At the tip of a robot's telescopic arm a servo tilts the collecting head. This piece joins servo and arm; one is needed.

Datum: centre of the rail's end, X outward, Y along the tilt axis.
- Rail: 15 mm square, M4 thread in its end.
- Tilt axis: X 16, Z 0.
- Servo: body 20 x 40 mm, its output 10 mm from one end; it enters from -Y, lugs on Y -8, back at Y 19. Screws 2.9 mm, 10 x 48 mm apart. Its lead leaves at the low-Z end, Y 14.
- The head's yoke has a cheek at Y 23.5, with a 5 mm pin to be carried on the tilt axis. Its bridge sweeps round at 44 mm from that axis.
- To be tied here (Y, Z): a 4 mm elastic (18.5, 33.5), a 3 mm elastic (18, 7.5), a 0.8 mm cord (13.5, 35). All pull toward -X, the cord with up to 140 N when its winch stalls.
- The arm's middle stage: as the arm draws in, this piece pushes it home by its collar, whose face then lies at X -12, from Y -12 to 12 and Z -12.5 to 26.5.
- Torque: 2 N m at stall.

Pocket, socket, pin bearing and three tie points in one small block suit printing; milled, they would take many set-ups. PETG is tough enough, and light at the arm's tip.

The rail enters a 12 mm deep socket, 15.3 mm square with a bevelled mouth, which stops the block turning. One M4 screw clamps it to the rail's end. At the servo's stall that screw sees about 2 N m / 7.5 mm = 267 N. The cord loads it more: 140 N at Z 35 tips the block over the rail's edge and adds 140 N x (35 - 7.5) / 7.5 = 513 N. Under its head the 780 N make some 26 MPa on a 3.5 mm thick seat. PETG yields at about 45 MPa, so the seat holds.

The servo drops into a pocket with 0.25 mm round it and is screwed by its lugs. The pocket's back wall is 3.6 mm thick and carries the pin, so the yoke is held on both sides of the servo. All corners stay within 42 mm of the tilt axis and clear the bridge.

A groove open to the pocket's mouth lets the lead in with its plug on. Each tie point is an eye with a pocket for the knot. It prints on its back, with supports.

The part in CadQuery (millimetres):

```python
"""Servo block. Sits on the last rail's top (X = 0) and holds the servo across it."""

import cadquery as cq

CLEAR = {3: 3.4, 4: 4.5}
PILOT = 2.3  # for the 2.9 self-tapping screws
LEAD_IN = 0.4
PROFILE = 15
HALF = PROFILE / 2
CHEEK = 4.5
GUIDE_PLAY = 0.25
RETURN_EYE = (13.5, 35)
CORD_EYE_D = 1.8
ELASTIC_D = 4
ELASTIC_EYE, STAGE_EYE, STAGE_ELASTIC_D, EYE_WALL = (18.5, 33.5), (18, 7.5), 3, 4  # Y and Z on the last rail
FOLD_X = 16
SERVO_LEN, SERVO_W, SERVO_OFF, SERVO_HOLES = 40, 20, 10, (48, 10)  # standard servo
SERVO_TAB_Y, SERVO_BACK, SERVO_LEAD_Y = -8, 19, 14
LEAD_SLOT, BOOT_GROOVE = 4.5, (6.5, 1.8)  # for the servo's lead and its boot
BLOCK_SOCKET, BLOCK_BACK, BLOCK_WALL = 12, 23, 3
FOLD_PIN = 5


def side(y):
    """The plane at that Y, drawn on in X and Z; it faces -Y."""
    return cq.Workplane("XZ", origin=(0, y, 0))


def block(xs, ys, zs):
    return cq.Workplane(origin=(min(xs), min(ys), min(zs))).box(
        abs(xs[1] - xs[0]), abs(ys[1] - ys[0]), abs(zs[1] - zs[0]), centered=False
    )


def holes(plane, spots, d, depth):
    return plane.pushPoints(spots).circle(d / 2).extrude(-depth)


def square_lead_in(body, place, size):
    """Chamfers the mouth of a square socket; the place's Z points out of it."""
    mouth, throat = size + 4 * LEAD_IN, size - 0.4
    return body.cut(
        cq.Workplane(place)
        .rect(mouth, mouth)
        .workplane(offset=-2 * LEAD_IN - 0.2)
        .rect(throat, throat)
        .loft(ruled=True)
    )


OUTSIDE = HALF + CHEEK
SERVO_SPOTS = [(i * SERVO_HOLES[1] / 2, SERVO_OFF + j * SERVO_HOLES[0] / 2) for i in (-1, 1) for j in (-1, 1)]
BLOCK_SEAT = 3.5

w, room = SERVO_W / 2 + GUIDE_PLAY, HALF + 0.15
right = FOLD_X + w + BLOCK_WALL
mount = (
    block((0, right), (SERVO_TAB_Y, BLOCK_BACK), (SERVO_OFF - 28, SERVO_OFF + 28.5))
    .union(block((-BLOCK_SOCKET, 3), (-OUTSIDE, BLOCK_BACK), (-13, SERVO_OFF + 18)))
    .edges("|Y and >X")
    .fillet(3)
    .cut(block((FOLD_X - w, FOLD_X + w), (SERVO_TAB_Y, SERVO_BACK + 0.4), (-SERVO_OFF - GUIDE_PLAY, SERVO_LEN - SERVO_OFF + GUIDE_PLAY)))
    .cut(block((-BLOCK_SOCKET, 0), (-room, room), (-room, room)))
)
mount = square_lead_in(mount, cq.Plane((-BLOCK_SOCKET, 0, 0), (0, 1, 0), (-1, 0, 0)), 2 * room)

# the screw's hole, and its head's bore, open through the far wall for the driver
mount = mount.cut(cq.Workplane("YZ").circle(CLEAR[4] / 2).extrude(FOLD_X - w))
mount = mount.cut(cq.Workplane("YZ", origin=(BLOCK_SEAT, 0, 0)).circle(4.2).extrude(right))

mount = mount.cut(holes(side(SERVO_TAB_Y), [(FOLD_X + x, z) for x, z in SERVO_SPOTS], PILOT, 10))
mount = mount.cut(holes(side(SERVO_BACK), [(FOLD_X, 0)], FOLD_PIN + 0.35, 5))
for wide, deep in ((LEAD_SLOT, SERVO_W), BOOT_GROOVE):  # open to the pocket's mouth
    mount = mount.cut(
        block((FOLD_X - wide / 2, FOLD_X + wide / 2), (SERVO_TAB_Y, SERVO_LEAD_Y + 4), (0, -SERVO_OFF - GUIDE_PLAY - deep))
    )
for x, (y, z), d in ((0, ELASTIC_EYE, ELASTIC_D), (-BLOCK_SOCKET, STAGE_EYE, STAGE_ELASTIC_D), (0, RETURN_EYE, CORD_EYE_D - 1)):  # eyes with pockets for the knots
    mount = mount.cut(holes(cq.Workplane("YZ", origin=(x + EYE_WALL, 0, 0)), [(y, z)], d + 1, EYE_WALL))
    mount = mount.cut(
        block((x + EYE_WALL, x + EYE_WALL + d + 5), (y - d / 2 - 2, BLOCK_BACK), (z - d / 2 - 1.6, z + d + 3))
    )

result = mount
```
